A hollow shaft carries 350 N m from the overdrive clutch's sheet-steel hub to a planet carrier, while a second shaft turns inside it at another speed. Measured rearward from its front thrust face, the hub's 2 mm sheet, with a 50 mm hole, lies at 0.5 to 2.5 mm, and the carrier's spline (36 teeth, module 0.7, 25°) at 39 to 55 mm. A thrust washer of 44 mm outside diameter bears on the front face and another 3.5 mm behind it. The inner shaft is 19.9 mm across up to 27 mm, with 19.6 mm spline tips further back, and runs in two bushes, each 10 mm long and 23.9 mm outside. Yearly volume is 300,000, in oil.

The tube is thinnest at the carrier spline's root: 23.45 mm outside and 20 mm inside, only 1.7 mm of wall. At 350 N m the shear there is 294 MPa. I take 16MnCr5 and case-harden it for the spline teeth. The blank is cold-headed and pierced, which saves turning away the bore and the wide collar, then turned and hobbed.

The collar is 50 mm across and ends in a 1 mm lip of 52.4 mm. The hub slips on from the front, stops against the lip and is welded there, outside the 44 mm washers, so the seam never touches a thrust face. A weld cracks in a carburised case, so the collar's rim and the lip's front are coated before carburising to keep the carbon out.

The bore is 23.9 mm for the first 26 mm, room for both bushes with a gap between them. It then narrows to 20 mm, which clears the inner shaft's spline tips by 0.2 mm a side. Outside, the 29 mm tube tapers down to the spline's root ahead of the teeth.

The model, in FreeCAD:

```python
"""OD shaft. It stands on the z axis, z running rearward; its front thrust face lies at z = 105."""

from math import acos, cos, pi, radians, sin, tan
import FreeCAD as App
import Part
from FreeCAD import Vector

EDGE = 0.5
FLANK = 25
CARRIER_SPLINE = (36, 0.7, 0, 0.1)


def tip(spline):
    count, module, shift, _ = spline
    return (count / 2 + 1 + shift) * module


def root(spline):
    return tip(spline) - 2.25 * spline[1]


HUB_END = 98.5
BEARING_T = 4
RECESS_Z = HUB_END + EDGE - BEARING_T
OD_END = 160
CARRIER_SPLINE_Z = 144
SHAFT_R = 10
BUSH_SEAT_R = 11.95
TUBE_R = 14.5
TUBE_STEP = 133
COLLAR_R, COLLAR_T, LIP_R, LIP_T = 25, 3.5, 26.2, 1  # a hub sits against the lip, and is welded outside the thrust faces
WASHER_T = 1.5
THRUST_T = 1
UD_HUB_Z = RECESS_Z + BEARING_T
OD_HUB_Z = UD_HUB_Z + COLLAR_T + WASHER_T + THRUST_T
OD_BACK = OD_HUB_Z + COLLAR_T
BUSH_END = TUBE_STEP - 2


def polar(r, angle):
    return Vector(r * cos(angle), r * sin(angle), 0)


def spline_flanks(spline):
    """Three points on each involute flank, in order round the spline."""
    count, module, shift, backlash = spline
    base = count * module / 2 * cos(radians(FLANK))
    low, high = root(spline), tip(spline)
    half = (pi / 2 + 2 * shift * tan(radians(FLANK)) - backlash / module) / count + tan(radians(FLANK)) - radians(FLANK)
    pressure = {r: acos(min(1, base / r)) for r in (low, (low + high) / 2, high)}
    flank = [(r, half - tan(a) + a) for r, a in pressure.items()]
    return [[polar(r, (2 * k + 1) * pi / count + side * a) for r, a in flank[::-side]] for k in range(count) for side in (-1, 1)]


def spline_gaps(spline, z0, z1):
    """What the hob takes away."""
    flanks = spline_flanks(spline)
    edges = []
    for flank, following in zip(flanks, flanks[1:] + flanks[:1]):
        edges.append(Part.Arc(*flank).toShape())
        edges.append(Part.LineSegment(flank[2], following[0]).toShape())
    teeth = Part.Face(Part.Wire(edges)).extrude(Vector(0, 0, z1 - z0))
    return Part.makeCylinder(tip(spline) + 1, z1 - z0).cut(teeth).translated(Vector(0, 0, z0))


OD_COLLAR = [(COLLAR_R - EDGE, OD_HUB_Z), (COLLAR_R, OD_HUB_Z + EDGE), (COLLAR_R, OD_BACK - LIP_T), (LIP_R, OD_BACK - LIP_T)]
OD_SHAFT = [(LIP_R, OD_BACK), (TUBE_R + 0.5, OD_BACK), (TUBE_R, OD_BACK + 0.5), (TUBE_R, TUBE_STEP),
            (root(CARRIER_SPLINE), TUBE_STEP + 5.5), (root(CARRIER_SPLINE), CARRIER_SPLINE_Z), (tip(CARRIER_SPLINE), CARRIER_SPLINE_Z + 3.5),
            (tip(CARRIER_SPLINE), OD_END - 1.7), (root(CARRIER_SPLINE), OD_END)]
OD_BORE = [(SHAFT_R, OD_END), (SHAFT_R, TUBE_STEP + 1), (SHAFT_R + 0.7, BUSH_END), (BUSH_SEAT_R, BUSH_END), (BUSH_SEAT_R, OD_HUB_Z + EDGE), (BUSH_SEAT_R + EDGE, OD_HUB_Z)]

points = [Vector(r, 0, z) for r, z in OD_COLLAR + OD_SHAFT + OD_BORE]
profile = Part.Face(Part.makePolygon(points + points[:1]))
shaft = profile.revolve(Vector(0, 0, 0), Vector(0, 0, 1), 360)
shaft = shaft.cut(spline_gaps(CARRIER_SPLINE, CARRIER_SPLINE_Z, OD_END)).removeSplitter()

result = shaft
Part.show(result)
```
